This plug closes a round housing at a powered wrist. It carries an attitude sensor inside and a whole gripper outside. Datum: the centre of its front face.
- Housing: 45 mm bore, floor 14 mm behind the datum. Four 3.4 mm radial holes at the top, bottom and sides, 6 mm behind. A key, 3 mm wide and 1 mm high, runs 7 mm forward from the floor, 45° down on the little-finger side.
- Gripper: an aluminium bracket on the front face, with four M2 screws on a 16 mm circle, at the top, bottom and sides. Its flat reaches 13.5 mm from centre.
- Sensor board: 20.3 × 25.4 mm, 1.6 mm thick, holes 15.2 × 20.3 mm apart. Its plug enters from below and is pushed home by finger with the gripper mounted.
- Load: 11 N at fingertips 156 mm ahead.
- Up to about 50 °C. Five a year.

The gripper hangs on four small screws, so their anchorage comes first. The tip load makes 11 × 0.156 = 1.7 N m. If the top screw took it all, on a 21.5 mm lever, it would pull 80 N. I use headed M2 inserts, put in from inside, so the pull presses a flange on a 4 mm thick front at about 8 MPa and doesn't depend on the knurl.

The part is PETG for the warmth, printed solid with its front face down. It is 44.7 mm across, for 0.3 mm of play in the bore.

Four bosses inside the rim take M3 inserts for the radial screws. They end 10 mm behind the front face, just below the sensor board's top face at 10.2 mm, so the plug passes over the lower one. A 22 mm wide window in the rim lets a finger reach it. The board sits on four 5 mm posts, and a keyway sets the angle.

The part in CadQuery (millimetres):

```python
"""Sensor carrier. The plug in the cup, z back from its front face; the sensor inside, the gripper outside"""

import math
import cadquery as cq

HORN_PCD = 16
TAPPING_PILOT = 1.9
PRINT_PLAY = 0.3
CUP_D = 51
CUP_WALL = 3
CUP_FLOOR = 3
RADIAL_Z = 11
CARRIER_D = CUP_D - 2 * CUP_WALL - PRINT_PLAY
CARRIER_L, CARRIER_WALL, CARRIER_FRONT = 14, 2.4, 4
BOSS_W = 8
BOSS_H = 10
BOSS_R = 17
PLUG_WINDOW = 22
CUP_KEY, CUP_KEY_ANGLE = (1, 3), 225
IMU_HOLES = (15.2, 20.3)
IMU_POST_D = 5
IMU_POST_H = 4.6


def radial(z):
    """The planes of the four radial screws, their normals outward."""
    return [cq.Plane((0, 0, z), (0, 0, 1), way) for way in ((1, 0, 0), (0, 1, 0), (-1, 0, 0), (0, -1, 0))]


screw_z = CUP_FLOOR + CARRIER_L - RADIAL_Z

room = (
    cq.Workplane("XY", origin=(0, 0, CARRIER_FRONT))
    .circle(CARRIER_D / 2 - CARRIER_WALL)
    .extrude(CARRIER_L)
    .polarArray(BOSS_R + CARRIER_D / 2, 0, 360, 4)
    .rect(CARRIER_D, BOSS_W)
    .cutBlind(CARRIER_L)
    .edges("|Z")
    .filter(lambda e: math.hypot(e.Center().x, e.Center().y) > BOSS_R + 1)
    .fillet(1)
)

# room for the lead's service loop, and a window to push its plug home
loop_room = cq.Workplane("XY", origin=(0, 0, BOSS_H)).circle(CARRIER_D / 2 - CARRIER_WALL).extrude(CARRIER_L)
window = cq.Workplane("XY", origin=(0, -CARRIER_D / 2, BOSS_H)).box(
    PLUG_WINDOW, CARRIER_D, CARRIER_L, centered=(True, True, False)
)

keyway = (
    cq.Workplane("XY")
    .box(2 * CUP_KEY[0], CUP_KEY[1] + 2 * PRINT_PLAY, CARRIER_L / 2 + 1, centered=(True, True, False))
    .translate((CARRIER_D / 2, 0, CARRIER_L / 2 - 1))
    .rotate((0, 0, 0), (0, 0, 1), 180 - CUP_KEY_ANGLE)
)

imu_posts = (
    cq.Workplane("XY", origin=(0, 0, CARRIER_FRONT))
    .rarray(*IMU_HOLES, 2, 2)
    .circle(IMU_POST_D / 2)
    .extrude(IMU_POST_H)
)
imu_pilots = cq.Workplane("XY").rarray(*IMU_HOLES, 2, 2).circle(TAPPING_PILOT / 2).extrude(CARRIER_L)

# the screw circle of the gripper's bracket
bracket_holes = cq.Workplane("XY").polarArray(HORN_PCD / 2, 0, 360, 4).circle(3 / 2).extrude(CARRIER_FRONT)

carrier = (
    cq.Workplane("XY")
    .circle(CARRIER_D / 2)
    .extrude(CARRIER_L)
    .edges("%CIRCLE")
    .chamfer(0.6)
    .cut(room)
    .cut(loop_room)
    .cut(window)
    .cut(keyway)
    .union(imu_posts)
    .cut(imu_pilots)
    .cut(bracket_holes)
)
for plane in radial(screw_z):
    carrier = carrier.cut(cq.Workplane(plane).workplane(offset=BOSS_R).circle(4 / 2).extrude(CUP_D))

result = carrier
```
